We need the beam of the upper link in a parallelogram lifting arm. It joins two round steel bosses, each 70 mm in diameter with a level axis across the arm, 1,610 mm apart on centres.

Measured from the head end's axis, a lever plate is fixed on each side by M8 screws at 1,165 and 1,255 mm, on the beam's mid-height. A doubler plate lies under each lever, and the lever is welded to it as well. At the head end another doubler, 6 mm thick, is welded to each side of the beam from 40 to 375 mm, and passes through the head's opening. An air cylinder pushes the levers. The beam then bends in the vertical plane with 1.8 kN m just inboard of 1,210 mm, falling evenly to nothing at the head, and pulls with 16 kN. A forearm swung sideways twists it with 390 N m.

The head's opening is 85 mm wide. A parallel link runs 125 mm below on centres and comes as near as 112 mm. Indoor use, with knocks. 120 a year.

Bending and twist together call for a closed section. A 60 mm square tube with 5 mm walls has 17.8 cm³, so 1.8 kN m gives 101 MPa and the 16 kN pull adds 15. Twist adds another 13 MPa in shear. That suits S355 and its welds. The flat sides take the doublers and levers directly, and 60 mm, which makes 72 over the head end's doublers, leaves 6.5 mm a side in the head's opening.

The tube is sawn to 1,561 mm and coped at both ends to the 70 mm bosses. The side walls follow the round. The top and bottom walls end square where the cope meets their inner faces, which leaves an open groove outside for the weld.

The four lever threads are M8, cut through the wall after the doublers are welded on, so that both share one thread. They lie at mid-height, where bending is least.

CAD program (CadQuery, mm):

```python
"""Upper link tube."""

import cadquery as cq

LINK_L = 1610
TUBE, TUBE_WALL, TUBE_R, COPE_LAND = 60, 5, 6, 24.5
BOSS_D = 70
LEVER_X = -1210
LEVER_SCREWS = 90
LEVER_M = 8
SIDES = (-1, 1)


def square_bar(start, end, width, radius):
    return (
        cq.Workplane("YZ", origin=(start, 0, 0))
        .rect(width, width)
        .extrude(end - start)
        .edges("|X")
        .fillet(radius)
    )


def square_tube(start, end):
    bore = square_bar(start, end, TUBE - 2 * TUBE_WALL, TUBE_R - TUBE_WALL)
    return square_bar(start, end, TUBE, TUBE_R).cut(bore)


def link_tube():
    """From the head's pin at the origin toward -x, coped for a boss at each end."""
    bosses = (
        cq.Workplane("XZ")
        .pushPoints([(0, 0), (-LINK_L, 0)])
        .circle(BOSS_D / 2)
        .extrude(TUBE / 2, both=True)
    )
    return square_tube(COPE_LAND - LINK_L, -COPE_LAND).cut(bosses)


UPPER_LINK_HOLES = (
    cq.Workplane("XZ")
    .pushPoints([(LEVER_X + end * LEVER_SCREWS / 2, 0) for end in SIDES])
    .circle(LEVER_M / 2)
    .extrude(TUBE / 2, both=True)
)  # in one with the doublers'

result = link_tube().cut(UPPER_LINK_HOLES)
```
